This case keeps one thruster motor dry at 300 m (3.0 MPa). 240 a year. Datum: the shaft axis, z = 0 at the duct's middle, positive toward the propeller.

- Stator 46 × 52 mm, bonded in at z = -108 to -56.
- Front bearing 12 × 28 × 8 at z = -52 to -44; near the surface it takes about 90 N of thrust toward the propeller.
- Lip seals on the 10 mm shaft: outer, 22 mm across, z = -21 to -14, with a 2.5 mm backing ring behind it; inner, 19 mm across, z = -40 to -33.
- Both seals must be testable from outside, and a weeping outer seal must show.
- Rear cap: O-ring at z = -121, three radial M3 screws at z = -130.5, flange at z = -135.
- A 54 mm clamp grips between z = -90 and -52.
- The duct's sleeve, 54 mm bore, lies at z = -51 to -36, with three radial M4 screws at -46.
- The propeller's hub is 38 mm across.

All the seats share one axis, so the housing is turned from 6061-T6 bar, with the stator and bearing bores cut from the rear and the seal seats from the nose. It is then cross-drilled, and anodised against the sea.

With a 54 mm outside and a 46 mm stator bore the wall is 4 mm, and the hoop stress 3.0 × 27 / 4 = 20 MPa. The rear mouth opens to 48 mm where the cap's screw holes break through, so that their edges can't cut the O-ring on its way in.

Between the seals lies a 20 mm oil chamber. An M5 hole on a flat spot face fills it, takes the pressure test, and lets milky oil show a leak. A step behind the outer seal carries its backing ring; the sea's 910 N there goes into metal. A 2 mm land backs the inner seal. The nose tapers to 38 mm to meet the hub.

CAD program (FreeCAD, mm):

```python
"""Thruster housing."""

import math

import FreeCAD as App
import Part
from FreeCAD import Vector

CLEAR = {2: 2.4, 2.5: 2.9, 3: 3.4, 4: 4.5, 5: 5.5, 6: 6.6, 8: 9}
BEARING_GRIP = 0.01
RELIEF = 2
LEAD_IN = 2.8
MOTOR_D = 54
MOTOR_BORE = 46
MOTOR_Z = (-135, -14)
STATOR_Z = (-108, -56)
SHAFT_D = 10
FRONT_BEARING = (12, 28, 8)
FRONT_BEARING_Z = -52
CAP_SCREW_Z = -130.5
CAP_RELIEF_Z = -127.5
NOZZLE_SCREW_Z = -46
HUB_D = 38
SEAL_LAND = (11, 2)
OUTER_SEAL, INNER_SEAL, OUTER_SEAL_Z, INNER_SEAL_Z, BACKING_T = (SHAFT_D, 22, 7), (SHAFT_D, 19, 7), MOTOR_Z[1] - 7, -40, 2.5
OIL_D, OIL_SCREW, OIL_SEAT = 20, (20, -28.5), 10.5  # the chamber between the seals; radius, z and diameter of its screw's seat


def polar(radius, angle):
    return radius * math.cos(math.radians(angle)), radius * math.sin(math.radians(angle))


def circle_of(radius, count, start=0):
    return [polar(radius, start + 360 * k / count) for k in range(count)]


def radial(d, z, count, start=0):
    """Places round a cylinder, looking outward."""
    return [(Vector(x, y, z), Vector(x, y, 0).normalize()) for x, y in circle_of(d / 2, count, start)]


def outline(corners):
    """A face in XZ through corners (x, z); a third number chamfers that corner."""
    ends = [Vector(x, 0, z) for x, z, *_ in corners]
    points = []
    for i, (_, _, *size) in enumerate(corners):
        corner = ends[i]
        if size:
            for neighbour in (ends[i - 1], ends[(i + 1) % len(ends)]):
                points.append(corner + (neighbour - corner).normalize() * size[0])
        else:
            points.append(corner)
    return Part.Face(Part.makePolygon(points + points[:1]))


def turn(*corners):
    """Revolves corners (diameter, z, chamfer) about Z."""
    face = outline([(d / 2, z, *size) for d, z, *size in corners])
    return face.revolve(Vector(0, 0, 0), Vector(0, 0, 1), 360)


def holes(places, d, depth):
    """Cutters for holes that go in at each place, standing 1 mm proud of it."""
    return [Part.makeCylinder(d / 2, depth + 1, point - outward * depth, outward) for point, outward in places]


def make_thruster_housing():
    """Two seals with oil between them keep the sea out. The screw on top fills the chamber, takes the pressure test of both seals, and shows by milky oil that the outer one weeps"""
    (back, nose), (land, length), (_, seat, width) = MOTOR_Z, SEAL_LAND, FRONT_BEARING
    outer, inner, backing, shoulder = OUTER_SEAL[1], INNER_SEAL[1], OUTER_SEAL_Z - BACKING_T, FRONT_BEARING_Z + width
    part = turn((MOTOR_BORE + RELIEF, back, 0.3), (MOTOR_D, back, 0.3), (MOTOR_D, -40), (HUB_D, nose), (outer, nose, 0.5), (outer, backing), (OIL_D, backing), (OIL_D, INNER_SEAL_Z + INNER_SEAL[2] + 1),
                (inner, INNER_SEAL_Z + INNER_SEAL[2]), (inner, INNER_SEAL_Z), (land, INNER_SEAL_Z), (land, INNER_SEAL_Z - length), (22, INNER_SEAL_Z - length),
                (22, shoulder), (seat - BEARING_GRIP, shoulder), (seat - BEARING_GRIP, FRONT_BEARING_Z, 0.5), (42, FRONT_BEARING_Z), (42, STATOR_Z[1]), (MOTOR_BORE, STATOR_Z[1]),
                (MOTOR_BORE, CAP_RELIEF_Z + LEAD_IN), (MOTOR_BORE + RELIEF, CAP_RELIEF_Z))
    cutters = holes(radial(MOTOR_D, CAP_SCREW_Z, 3, 30), CLEAR[3], 6)
    cutters += holes(radial(MOTOR_D, NOZZLE_SCREW_Z, 3, 90), 4, 8.5)
    oil = radial(MOTOR_D, OIL_SCREW[1], 1, 90)
    cutters += holes(oil, OIL_SEAT, MOTOR_D / 2 - OIL_SCREW[0])
    cutters += holes(oil, 5, (MOTOR_D - OIL_D) / 2 + 1)
    for cutter in cutters:
        part = part.cut(cutter)
    return part.removeSplitter()


result = make_thruster_housing()
Part.show(result)
```
